Dust cover for the elbow housing of a robot arm. The motor stands up through it. Datum: the housing's axis.

- Housing: a round rim, Ø210 outside and Ø191 inside, with four M4 threads on Ø200 at 0°, 90°, 180° and 270°.
- Motor: 130 mm square, sides parallel to the 0° and 90° lines, with 13 mm corner radii. It should lift out without the cover coming off.
- A bracket, 30 mm wide, rises past the rim at -70°. Its inner face is a flat 103.5 mm from the axis.
- Keeps carton dust and dropped screws out. No load except a hand leaning on it.
- Seen from above, in the arm's colour.
- 120 a year.

A flat disc is enough, as the rim is flat and carries it all round. I cut it by laser from 2 mm DC01 sheet, to the housing's Ø210, and paint it.

The opening is 132 mm square with 13 mm corners, so the motor has 1 mm on each side. That passes the motor's flange straight up and keeps the gap too narrow for a screw. It doesn't keep carton dust out: the disc alone leaves that 1 mm open all round the motor. So a bead of neutral-cure silicone, 3 mm wide, closes it once the motor is in. It is pressed down on to the edge of the motor's flange, whose top is level with the disc's underside. That seals the corners too, where the motor's body is cut back for its screws. The bead is slit with a knife before the motor lifts out, and laid afresh when it is back. As it is laid at assembly, the model shows only the disc. At its narrowest, behind a corner of the opening, the disc is still 17 mm wide.

On the bracket's side the disc would reach 105 mm and foul it. A straight cut at 103 mm leaves 0.5 mm to the bracket and takes away only a sliver, 41 mm long.

Four 4.5 mm holes on Ø200 match the M4 threads. They sit in the middle of the rim's 9.5 mm width, roughly. Tumbling takes off the burr before coating.

The model, in FreeCAD:

```python
"""Elbow cover."""

import math

import FreeCAD as App
import Part
from FreeCAD import Vector

CLEARANCE = {3: 3.4, 4: 4.5, 5: 5.5, 6: 6.6, 8: 9, 10: 11, 12: 13.5}  # ISO 273 medium
UP = Vector(0, 0, 1)


def polar(radius, angle):
    return radius * math.cos(math.radians(angle)), radius * math.sin(math.radians(angle))


def circle_of(pcd, count, z):
    return [Vector(*polar(pcd / 2, 360 * k / count), z) for k in range(count)]


ELBOW_SERVO_FRAME = 130
POT_D = 210
COVER_T = 2
POT_COVER_PCD = 200
ELBOW_COVER_SCREW = 4
ELBOW_COVER_HOLES = circle_of(POT_COVER_PCD, 4, 0)
MAST_ANGLE = -70
MAST_R = 103.5
MAST_W = 30


def round_cover(diameter, screw, holes, frame):
    side = frame + 2
    opening = Part.makeBox(side, side, COVER_T, Vector(-side / 2, -side / 2, 0))
    corners = [e for e in opening.Edges if e.BoundBox.ZLength > COVER_T / 2]
    opening = opening.makeFillet(frame / 10, corners)

    cover = Part.makeCylinder(diameter / 2, COVER_T).cut(opening)
    for p in holes:
        cover = cover.cut(Part.makeCylinder(CLEARANCE[screw] / 2, COVER_T, p))
    return cover


def make_elbow_cover():
    """A bead of silicone, laid at assembly, seals the gap round the motor."""
    cover = round_cover(POT_D, ELBOW_COVER_SCREW, ELBOW_COVER_HOLES, ELBOW_SERVO_FRAME)
    # clears the conduit bracket
    notch = Part.makeBox(MAST_W, 2 * MAST_W, COVER_T, Vector(MAST_R - 0.5, -MAST_W, 0))
    notch.rotate(Vector(0, 0, 0), UP, MAST_ANGLE)
    return cover.cut(notch).removeSplitter()


result = make_elbow_cover()
Part.show(result)
```
